A servo motor must be held in line with a ball screw, with room for their coupling and access to it from above. The datum is the bearing block's rear face: from it rise a 35.95 mm spigot 3 mm long, a 35 mm bearing retainer whose screw heads reach 10.4 mm, and a 3 mm pin 8.5 mm to the right of the axis, seen from the motor, and 22 mm below it, and it has M4 threads 9 mm deep at 40 mm across by 18 mm high. The screw's shaft ends at 20 mm and the motor's 25 mm shaft must end 10 mm beyond it; the coupling, 20 mm across, lies at 13 to 37 mm, with clamp screws at 16.5 and 33.5 mm that are turned from above, 6.5 mm off the axis, while the motor has a 30 mm pilot 2.5 mm long, two M4 screws on one diagonal of a 46 mm circle and a peak torque of 0.96 N m. Dusty halls, a 60 mm square space, 800 a year.

The shafts fix the length: 20 + 10 + 25 = 55 mm. Both registers are bored in one chucking, so motor and screw share an axis. The blank is 6061-T6 square bar, 52 mm across; window and holes are milled, and the part is painted, save its bores, threads, screw seats and both end faces. These stay bare, because the frame of the 200 V motor earths the cylinder's body through the end faces and the screws.

A 36 mm bore takes the block's spigot and runs 41 mm deep, clear of the retainer. The last 14 mm closes in to the motor's 30 mm pilot and gives depth for its threads. All four holes on the 46 mm circle are tapped, so the motor's two screws fit on either diagonal.

The window in the top, 24 by 36 mm, uncovers the whole coupling and both clamp screws. A recess 2.5 mm deep around it, with four M2.5 threads on a 32 mm square, takes a flush cover against dust.

Four long M4 screws pass from the motor end, their heads sunk 12 mm so that the motor sits flat.

The part in CadQuery (millimetres):

```python
"""Coupling housing."""

import math
import cadquery as cq

SIDE = 52
CORNER_R = 3
HOUSING_L = 55
LEAD_IN = 0.5
MILL_POINT = 140
DOWEL_AT = (8.5, -22)
DOWEL_SLIP_D, DOWEL_SLIP_L = 3.3, 4.5  # the spigots centre, the dowels only clock
TAP_DRILL = {2.5: 2.05, 3: 2.5, 4: 3.3, 5: 4.2}
CLEARANCE = {2.5: 2.9, 3: 3.4, 4: 4.5, 5: 5.5}
REGISTER_D = 36
TIE_PITCH = (40, 18)  # the housing's four long screws
TIE_THREAD = 4
TIE_BORE_D = 7.5
TIE_BORE_L = 12
LID_W, LID_L, LID_R, LID_PITCH = 40, 43, 3, 32
LID_T, LID_GAP = 2.5, 0.3
LID_THREAD = 2.5
LID_TAP_L = 6.5
LID_DRILL_L = 8
WINDOW_W, WINDOW_L, WINDOW_R = 24, 36, 5
PILOT_D = 30
MOTOR_PCD = 46
MOTOR_THREAD = 4
REAR_WALL = 14
MOTOR_TAP_L = 7.2
MOTOR_DRILL_L = 8.5
HOUSING_BORE = [(REGISTER_D + 2 * LEAD_IN, 0), (REGISTER_D, LEAD_IN), (REGISTER_D, HOUSING_L - REAR_WALL), (PILOT_D, HOUSING_L - REAR_WALL),
                (PILOT_D, HOUSING_L - LEAD_IN), (PILOT_D + 2 * LEAD_IN, HOUSING_L)]


def grid(width, height):
    """The four corners of a centred rectangle."""
    return [(sx * width / 2, sy * height / 2) for sx, sy in ((1, 1), (-1, 1), (-1, -1), (1, -1))]


def ring_of(pcd, count, start=0):
    """Evenly spaced places on a pitch circle."""
    angles = [math.radians(start + 360 * k / count) for k in range(count)]
    return [(pcd / 2 * math.cos(a), pcd / 2 * math.sin(a)) for a in angles]


TIES = grid(*TIE_PITCH)
LID_HOLES = grid(LID_PITCH, LID_PITCH)
MOTOR_HOLES = ring_of(MOTOR_PCD, 4, 45)


def turned(outline):
    """A closed outline of diameters and heights, revolved about z."""
    return cq.Workplane("XZ").polyline([(d / 2, z) for d, z in outline]).close().revolve(360, (0, 0, 0), (0, 1, 0))


def drilled(d, depth, thread=0, thread_depth=0, angle=MILL_POINT):
    """A drilled hole with its point, going down from z = 0, and its thread at the major diameter."""
    mouth = [(thread, 0), (thread, -thread_depth), (d, -thread_depth)] if thread else [(d, 0)]
    return turned([(0, 0), *mouth, (d, -depth), (0, -depth - d / 2 / math.tan(math.radians(angle / 2)))])


def tapped(thread, thread_depth, depth):
    return drilled(TAP_DRILL[thread], depth, thread, thread_depth)


def rounded(width, height, radius):
    """A centred rectangle with rounded corners."""
    return cq.Sketch().rect(width, height).vertices().fillet(radius)


top = cq.Workplane(cq.Plane(origin=(0, SIDE / 2, HOUSING_L / 2), xDir=(1, 0, 0), normal=(0, 1, 0)))
rear = cq.Workplane("XY", origin=(0, 0, HOUSING_L))

lid_hole = tapped(LID_THREAD, LID_TAP_L, LID_DRILL_L).val()
motor_hole = tapped(MOTOR_THREAD, MOTOR_TAP_L, MOTOR_DRILL_L).val()
dowel_hole = drilled(DOWEL_SLIP_D, DOWEL_SLIP_L).rotate((0, 0, 0), (1, 0, 0), 180).translate((*DOWEL_AT, 0))

housing = (
    cq.Workplane("XY")
    .rect(SIDE, SIDE)
    .extrude(HOUSING_L)
    .edges("|Z")
    .fillet(CORNER_R)
    .cut(turned([(0, 0), *HOUSING_BORE, (0, HOUSING_L)]))
)

# lid seat, window and lid screws
housing = (
    housing
    .cut(top.placeSketch(rounded(LID_W + 2 * LID_GAP, LID_L + 2 * LID_GAP, LID_R + LID_GAP)).extrude(-LID_T))
    .cut(top.placeSketch(rounded(WINDOW_W, WINDOW_L, WINDOW_R)).extrude(-SIDE / 2))
    .copyWorkplane(top.workplane(offset=-LID_T))
    .pushPoints(LID_HOLES)
    .cutEach(lambda loc: lid_hole.moved(loc), True)
)

# tie screws and motor screws, from the rear
housing = (
    housing
    .copyWorkplane(rear)
    .pushPoints(TIES)
    .cboreHole(CLEARANCE[TIE_THREAD], TIE_BORE_D, TIE_BORE_L)
    .copyWorkplane(rear)
    .pushPoints(MOTOR_HOLES)
    .cutEach(lambda loc: motor_hole.moved(loc), True)
)

housing = housing.cut(dowel_hole)

result = housing
```
